The wrist of a robot arm is a hollow body with a motor inside, and it swings in a fork. This part closes its open end. Heights are from the swing axis.

- The body ends in a flat face at 43 mm, Ø95, with an opening of Ø52. Four M3 threads, 7 deep, lie on a 62 mm circle at 45°. They run through into the hollow, and thread lock on the screws seals them.
- A gasket, 0.85 mm thick when squeezed, lies on that face.
- The motor's tail stays 13 mm below the face.
- As the wrist swings, the part passes the fork's floor, 83 mm from the axis. The fork is 112 mm wide, but on one side a boss of Ø110 round the swing axis stands 6.5 mm into it.
- It is in full view and is knocked now and then; dust and splashes stay out (IP54).
- It is removed for service with a hex key.
- Every gram here loads the whole arm.
- 400 a year.

The cap needs a sound shape more than strength, and it should be light. At 400 a year a sand casting in A356 gives it without a costly die. It is cast over a core, faced, drilled, tumbled and painted.

It is 21 mm high and tapers from about Ø94 at the joint to Ø80 at the top, where the edge is rounded by 5 mm. Its outermost point then swings at 77 mm from the axis and clears the fork's floor by 6. The top circle is set 4 mm to one side.

The inside is cored out to save weight and leaves a 4 mm top. Round each screw a column 12 mm wide stays solid, so tightening cannot bend the top. All four columns run out into the outer wall at their full width. Plain Ø12 columns would miss the wall by only 1.0 to 1.6 mm on the side to which the top is shifted, and core sand that thin breaks off or burns in. Running them out costs about 4 g. The M3 heads sit in counterbores 7 mm deep, out of the way of knocks. The joint face is milled flat for the gasket.

The model, in FreeCAD:

```python
"""Wrist cap."""

import math
import FreeCAD as App
import Part
from FreeCAD import Vector

DRAFT = 1.2  # degrees, on all castings
SLOPE = math.tan(math.radians(DRAFT))
STOCK = 3  # on machined faces of castings
GASKET_GAP = 0.85
CLEARANCE = {3: 3.4, 4: 4.5, 5: 5.5, 6: 6.6, 8: 9, 10: 11}
UP = Vector(0, 0, 1)


def polar(r, angle):
    return r * math.cos(math.radians(angle)), r * math.sin(math.radians(angle))


def circle_of(centre, pcd, count, start=0):
    """Points on a bolt circle."""
    return [centre + Vector(*polar(pcd / 2, start + 360 * k / count), 0) for k in range(count)]


def oblong(centre, width, height, radius):
    arcs = []
    for k, (i, j) in enumerate(((1, 1), (-1, 1), (-1, -1), (1, -1))):
        corner = centre + Vector(i * (width / 2 - radius), j * (height / 2 - radius), 0)
        arcs.append(Part.ArcOfCircle(Part.Circle(corner, UP, radius), k * math.pi / 2, (k + 1) * math.pi / 2))
    edges = []
    for arc, following in zip(arcs, arcs[1:] + arcs[:1]):
        edges += [arc.toShape(), Part.LineSegment(arc.EndPoint, following.StartPoint).toShape()]
    return Part.Wire(edges)


def drawn(foot, width, height, radius, length, slope=SLOPE):
    """An oblong drawn out from the parting with its draft."""
    inset = length * slope
    end = oblong(foot + UP * length, width - 2 * inset, height - 2 * inset, radius - inset)
    return Part.makeLoft([oblong(foot, width, height, radius), end], True, True)


def rounded_top(shape, top, radius):
    return shape.makeFillet(radius, [e for e in shape.Edges if e.BoundBox.ZMin > top - 0.1])


def boss(foot, d, length, edge):
    """A round boss with draft and a rounded edge."""
    cone = Part.makeCone(d / 2 + length * SLOPE, d / 2, length, foot)
    return rounded_top(cone, foot.z + length, edge)


COVER_WALL = 4
WRIST_NECK_R = 47.5
WRIST_TOP = 43
CAP_TOP, CAP_TOP_R, CAP_SHIFT, CAP_PCD = 65, 39, -4, 62
CAP_Z = WRIST_TOP + GASKET_GAP


def cap_outside():
    circles = []
    for x, z, r in ((0, CAP_Z - STOCK, WRIST_NECK_R + 0.5), (CAP_SHIFT, CAP_TOP, CAP_TOP_R + 1)):
        circles.append(Part.Wire([Part.Circle(Vector(x, 0, z), UP, r).toShape()]))
    return rounded_top(Part.makeLoft(circles, True), CAP_TOP, 5)


def cap_core():
    root = CAP_Z - STOCK - 1
    foot = Vector(CAP_SHIFT / 2, 0, root)
    core = boss(foot, 2 * CAP_TOP_R - 4, CAP_TOP - COVER_WALL - root, 3)
    core = core.rotated(foot, UP, 45)  # puts the seam inside a column
    column = drawn(Vector(CAP_PCD / 2 + 9, 0, root - 1), 30, 12, 5.5, CAP_TOP - root, -SLOPE)  # from 6 inside the screw out into the wall, so that no thin sand stands between
    return core.cut([column.rotated(Vector(0, 0, 0), UP, 45 + 90 * k) for k in range(4)])


cap = cap_outside().cut(cap_core())

# machined joint face
cap = cap.cut(Part.makeCylinder(WRIST_NECK_R + 5, STOCK + 1, Vector(0, 0, CAP_Z - STOCK - 1)))

# counterbored screw holes
tools = []
for p in circle_of(Vector(0, 0, CAP_TOP), CAP_PCD, 4, 45):
    depth = CAP_TOP - CAP_Z + 1
    hole = Part.makeCylinder(CLEARANCE[3] / 2, depth, p - UP * depth)
    counterbore = Part.makeCylinder(6 / 2, 7, p - UP * 7)
    tools.append(hole.fuse(counterbore).removeSplitter())
cap = cap.cut(tools)

result = cap
Part.show(result)
```
